An optical encoder needs a closed housing on the back of a servo motor. Depths are from the motor's rear face, heights from the shaft's axis.

- Motor: opening 26 mm across, 3 deep; two #4-40 holes on a 46.02 mm circle, level with the axis.
- The code wheel's hub is 9 mm across where it leaves the motor, and ends at depth 18.
- Optical module: seat at depth 5.5. Screws 21 mm apart at height 15.6; two 2 mm studs, 0.6 high, 11 apart at height 18. It slides down over the wheel.
- Its plug ends at height 31, and the wires need a loop above it.
- D-sub socket on top: posts 25 mm apart, rear body about 20 x 10.7 mm, reaching 7.2 mm inward. A key must reach the hub at depth 14.2 through its opening.
- Roof below height 60; width under 110.
- Dry dust, 95 °C. 2,000 a year, little tooling money.

With little to spend on tools, I mill the housing from 6061 plate in three set-ups and anodise it black. All the faces that place the encoder then come from a cutter.

A 25.94 mm pilot centres it in the motor's opening. The floor is 5.5 mm thick, so the module sits directly on it at the right depth. Two grooves guide the studs over the last 6 mm while the module slides down over the wheel. The fixing screws are sunk into the floor and leave 2 mm under their heads.

The flat top is at 51 mm. The socket's solder cups then end near 44, which leaves 13 mm for the wire loop above the plug. The window is centred at 14.2, the depth of the hub's screw.

The side walls are 8 mm thick, enough for the cover's blind threads. The cover lies in a 1.2 mm rebate, and pocket corners of 6.5 mm radius allow a stout cutter.

The part in CadQuery (millimetres):

```python
"""Encoder housing. z = 0 lies on the motor's rear face; the pocket opens toward -Z, and heights run from the shaft's axis toward +Y."""

from math import radians, tan
import cadquery as cq

UNC4 = (2.845, 0.635, 2.25)  # #4-40 UNC
UNC4_CLEAR = 3.2
DRILL_POINT = 140
BELL_OPENING_D = 26
ENCODER_PCD = 46.02
HOUSING_W, HOUSING_TOP, HOUSING_DEPTH, HOUSING_CORNER_R, HOUSING_EDGE = 81, 51, 25.4, 0.3, 0.25
HOUSING_LIP = 1
HOUSING_WALL, HOUSING_ROOF, HOUSING_FLOOR, POCKET_R = 8, 5, 5.5, 6.5
HOUSING_PILOT_D, HOUSING_PILOT_H, HOUSING_HOLE_D = BELL_OPENING_D - 0.06, 1.5, 14
HOUSING_SINK_D, HOUSING_SEAT = 6.5, 2
COVER_T = 1.2
COVER_SCREW_R = 36.25
COVER_SCREW_H = 23
COVER_THREAD_L, COVER_DRILL_L = 6.5, 8.5
COVER_SCREWS = [(COVER_SCREW_R, COVER_SCREW_H), (-COVER_SCREW_R, COVER_SCREW_H), (0, -COVER_SCREW_R)]
HOUSING_SCREWS = [(ENCODER_PCD / 2, 0), (-ENCODER_PCD / 2, 0)]
DSUB_DEPTH, DSUB_OFFSET = 14.2, 2.5
DSUB_POSTS = 25
DSUB_WINDOW, DSUB_WINDOW_R = (20, 11.4), 2.7
MODULE_HOLES = 21
MODULE_HOLE_R = 15.6
MODULE_STUDS = 11
MODULE_STUD_R = 18
STUD_GROOVE_W, STUD_GROOVE_DEPTH, STUD_GROOVE_L = 2.1, 1, 6  # the module slides flat on the floor, over the wheel, until its studs stop
MODULE_SCREWS = [(side * MODULE_HOLES / 2, MODULE_HOLE_R) for side in (1, -1)]
MODULE_PEGS = [(side * MODULE_STUDS / 2, MODULE_STUD_R) for side in (1, -1)]


def slope(length, angle):
    return length * tan(radians(angle))


def blind_hole(d, depth, drill_d, drill_depth):
    """Up from the origin: d (a thread) to depth, and its drill beyond, with the point."""
    step = [(d / 2, depth), (drill_d / 2, depth)] if d > drill_d else []
    tip = drill_depth + slope(drill_d / 2, 90 - DRILL_POINT / 2)
    return (
        cq.Workplane("XZ")
        .polyline([(0, 0), (d / 2, 0), *step, (drill_d / 2, drill_depth), (0, tip)])
        .close()
        .revolve(360, (0, 0, 0), (0, 1, 0))
    )


def d_block(r, top, corner_r, z, depth):
    """Flat top, straight sides, round bottom; from z down by depth."""
    return (
        cq.Workplane("XY", origin=(0, 0, z))
        .moveTo(-r, 0)
        .threePointArc((0, -r), (r, 0))
        .lineTo(r, top)
        .lineTo(-r, top)
        .close()
        .extrude(-depth)
        .edges("|Z and >Y")
        .fillet(corner_r)
    )


housing = d_block(HOUSING_W / 2, HOUSING_TOP, HOUSING_CORNER_R, 0, HOUSING_DEPTH).faces(">Z").edges().chamfer(HOUSING_EDGE)
pocket = d_block(HOUSING_W / 2 - HOUSING_WALL, HOUSING_TOP - HOUSING_ROOF, POCKET_R, -HOUSING_FLOOR, HOUSING_DEPTH)
cover_seat = d_block(HOUSING_W / 2 - HOUSING_LIP, HOUSING_TOP + POCKET_R, POCKET_R, COVER_T - HOUSING_DEPTH, COVER_T)
pilot = cq.Workplane("XY").circle(HOUSING_PILOT_D / 2).extrude(HOUSING_PILOT_H).faces(">Z").edges().chamfer(HOUSING_EDGE)

floor = cq.Workplane("XY", origin=(0, 0, -HOUSING_FLOOR))
floor_from_pocket = cq.Workplane(cq.Plane(origin=(0, 0, -HOUSING_FLOOR), xDir=(1, 0, 0), normal=(0, 0, -1)))
housing = (
    housing.cut(pocket)
    .cut(cover_seat)
    .union(pilot)
    .copyWorkplane(cq.Workplane("XY"))
    .circle(HOUSING_HOLE_D / 2)
    .cutThruAll()
    .copyWorkplane(floor_from_pocket)
    .pushPoints(HOUSING_SCREWS)
    .cboreHole(UNC4_CLEAR, HOUSING_SINK_D, HOUSING_FLOOR - HOUSING_SEAT)
    .copyWorkplane(floor)
    .pushPoints(MODULE_SCREWS)
    .circle(UNC4[0] / 2)
    .cutThruAll()
    .copyWorkplane(floor)
    .pushPoints([(x, y + STUD_GROOVE_L / 2) for x, y in MODULE_PEGS])
    .slot2D(STUD_GROOVE_L + STUD_GROOVE_W, STUD_GROOVE_W, 90)
    .cutBlind(STUD_GROOVE_DEPTH)
)

cover_hole = blind_hole(UNC4[0], COVER_THREAD_L, UNC4[2], COVER_DRILL_L)
for x, y in COVER_SCREWS:
    housing = housing.cut(cover_hole.translate((x, y, COVER_T - HOUSING_DEPTH)))

roof = cq.Plane(origin=(DSUB_OFFSET, HOUSING_TOP, -DSUB_DEPTH), xDir=(1, 0, 0), normal=(0, 1, 0))
window = (
    cq.Workplane(roof)
    .placeSketch(cq.Sketch().rect(*DSUB_WINDOW).vertices().fillet(DSUB_WINDOW_R))
    .extrude(-HOUSING_ROOF)
)
posts = (
    cq.Workplane(roof)
    .pushPoints([(-DSUB_POSTS / 2, 0), (DSUB_POSTS / 2, 0)])
    .circle(UNC4[0] / 2)
    .extrude(-HOUSING_ROOF)
)

result = housing.cut(window).cut(posts)
```
